Please design the plate that carries a camera stabiliser's post and controller and floats on rubber. Measure from the centre of its damper pattern.

- Four dampers on a 65 mm square, with 14.5 mm flanges and 9 mm necks 2 mm long and R0.5 roots.
- A post with a foot 25 mm wide and 4 mm thick, its mid-plane 33 mm behind the centre. Two M2 screws, 17 mm apart, come up through your plate into the foot. The post must stand square.
- A 52 mm square circuit board on the face away from the post. It has four nylon M3 × 6 screws on a 45 mm square, and 3 mm spacers under a 1.2 mm board.

A hard landing puts 730 N mm, fore and aft, on the post's foot. Mass counts. Build rate: 1,500 a year, for dry outdoor use.

The necks call for 2 mm sheet. It is 5052-H32, laser cut, then routed and tapped, and anodised.

The front and sides are hollowed to 27.5 mm from the centre. The post stands at 31 to 35 mm, so the rear edge runs straight across at 36.5 mm to give it metal.

A groove 0.6 mm deep and 4.05 mm wide holds the foot square, so the two screws only clamp. Its straight part is 25 mm long and its round ends lie beyond that, so the cutter's radius doesn't meet the foot's corners.

Two 53 × 16 mm windows take out about 8.5 g. The board's holes are tapped M3 directly. After board and spacer the screws have 1.8 mm left for the plate, which is enough for nylon and saves four nuts.

The damper eyes are chamfered 0.5 mm on both faces for the rounded necks.

CAD program (OpenSCAD, mm):

```openscad
// Suspended plate.

$fn = 96;

SHEET = 2;
DAMPER_PITCH = 65;
FLANGE_D = 14.5;
NECK_D = 9;
EYE_BREAK = 0.5;
WAIST = 27.5;  // plate centre to its hollow edges
REAR_EDGE = 36.5;
WINDOW_L = 53;
WINDOW_W = 16;
WINDOW_Y = 12.5;
PLATE = 4;
FOOT_W = 25;
FOOT_SCREWS = 17;  // between the post's two screws
M2_CLEAR = 2.2;
M3 = 3;
HOUSING = 0.6;  // the post's foot is let into the plate, which squares it
HOUSING_PLAY = 0.05;
POST_X = -35;  // its rear face
BOARD_HOLES = 45;

eps = 0.01;

function corners(side) = [for (p = [[1, 1], [-1, 1], [-1, -1], [1, -1]]) p * side / 2];

FOOT_XS = [-FOOT_SCREWS / 2, FOOT_SCREWS / 2];
POST_HOLES = [for (y = FOOT_XS) [POST_X + PLATE / 2, y]];

function turn(p, a) = [p.x * cos(a) - p.y * sin(a), p.x * sin(a) + p.y * cos(a)];

// Points along an arc, without its last one
function arc(centre, r, from, to, steps = 48) =
    [for (i = [0 : steps - 1])
        let (a = from + (to - from) * i / steps)
        centre + r * [cos(a), sin(a)]];

// Slot along x, from the centre of one end to the other
module slot(length, width) {
    hull()
        for (x = [-length / 2, length / 2])
            translate([x, 0])
                circle(d = width);
}

// Four damper eyes joined by hollow edges
module plate_outline() {
    half = DAMPER_PITCH / 2;
    eye = FLANGE_D / 2;
    drop = half - WAIST;
    hollow = (half^2 + drop^2 - eye^2) / (2 * (eye + drop));
    lean = atan2(half, hollow - drop);  // half the angle of a hollow edge
    side = concat(
        arc([0, WAIST + hollow], hollow, 270 - lean, 270 + lean),
        arc([half, half], eye, 90 + lean, -lean)
    );
    polygon([for (k = [0 : 3]) for (p = side) turn(p, -90 * k)]);
}

module windows() {
    for (y = [WINDOW_Y, -WINDOW_Y])
        translate([0, y])
            slot(WINDOW_L - WINDOW_W, WINDOW_W);
}

// The groove in the suspended plate that the post stands in
module post_housing() {
    translate([POST_X + PLATE / 2, 0])
        rotate(90)
            slot(FOOT_W, PLATE + HOUSING_PLAY);
}

module suspended_outline() {
    difference() {
        // Fillets where the rear edge meets the eyes
        offset(r = -SHEET / 2)
            offset(delta = SHEET / 2)
                union() {
                    plate_outline();
                    translate([-REAR_EDGE, -DAMPER_PITCH / 2])
                        square([REAR_EDGE - WAIST, DAMPER_PITCH]);
                }
        windows();
    }
}

// Bore of a damper eye, with both edges broken
module eye_bore() {
    translate([0, 0, -eps])
        cylinder(h = SHEET + 2 * eps, d = NECK_D);
    translate([0, 0, -eps])
        cylinder(h = EYE_BREAK + eps, r1 = NECK_D / 2 + EYE_BREAK + eps, r2 = NECK_D / 2);
    translate([0, 0, SHEET - EYE_BREAK])
        cylinder(h = EYE_BREAK + eps, r1 = NECK_D / 2, r2 = NECK_D / 2 + EYE_BREAK + eps);
}

module hole(d) {
    translate([0, 0, -eps])
        cylinder(h = SHEET + 2 * eps, d = d);
}

difference() {
    linear_extrude(SHEET)
        suspended_outline();
    for (p = corners(DAMPER_PITCH))
        translate(p)
            eye_bore();
    translate([0, 0, SHEET - HOUSING])
        linear_extrude(HOUSING + eps)
            post_housing();
    for (p = corners(BOARD_HOLES))
        translate(p)
            hole(M3);
    for (p = POST_HOLES)
        translate(p)
            hole(M2_CLEAR);
}
```
